Behind the battery pack of a hand-sized curtain opener there is a gap to the housing wall. Something must fill it, so that the pack neither rattles while driving nor knocks against the wall.

- Pack: 95 g, 37 mm wide, 19 mm thick, 69 mm high. Its narrow sides are fully rounded, which leaves a flat 18 mm wide on its back.
- Gap between that flat and the wall: 3.05 mm, before tolerances.
- Three ribs cross the gap, the third at the pack's upper end. Measured from the pack's lower end, the space between the lower two runs from 23.5 to 53.6 mm.
- The part goes in together with the pack, which is pushed in square to the wall, so it must stay on the pack meanwhile.
- 0 to 45 °C, 100,000 a year.

The gap varies with the tolerances of pack and housing, so the filler must be soft and thicker than the gap. I use self-adhesive foam, 4 mm thick. In a 3.05 mm gap it is squeezed by 0.95 mm, about a quarter, and it still presses if the gap opens by half a millimetre.

At 16 mm wide it stays on the pack's 18 mm flat. At 22 mm long it fits between the lower two ribs with 8 mm to spare. With its middle 38.5 mm above the pack's lower end it has 4 mm to each rib, so the fitter can place it by eye.

A rectangle with 2 mm corners is die-cut from sheet. Rounded corners are less likely to peel when the pack is pushed in. The adhesive holds it on the pack during fitting.

CAD program (CadQuery, mm):

```python
"""Rear pad, lying flat. The origin is the middle of its adhesive face, not the pack's lower end; z runs toward the wall."""

import cadquery as cq

CUT_R = 2
PAD_W = 16
PAD_L = 22
REAR_PAD_T = 4

thickness = REAR_PAD_T

foam = (
    cq.Workplane("XY")
    .box(PAD_W, PAD_L, thickness, centered=(True, True, False))
    .edges("|Z")
    .fillet(CUT_R)
)

result = foam
```
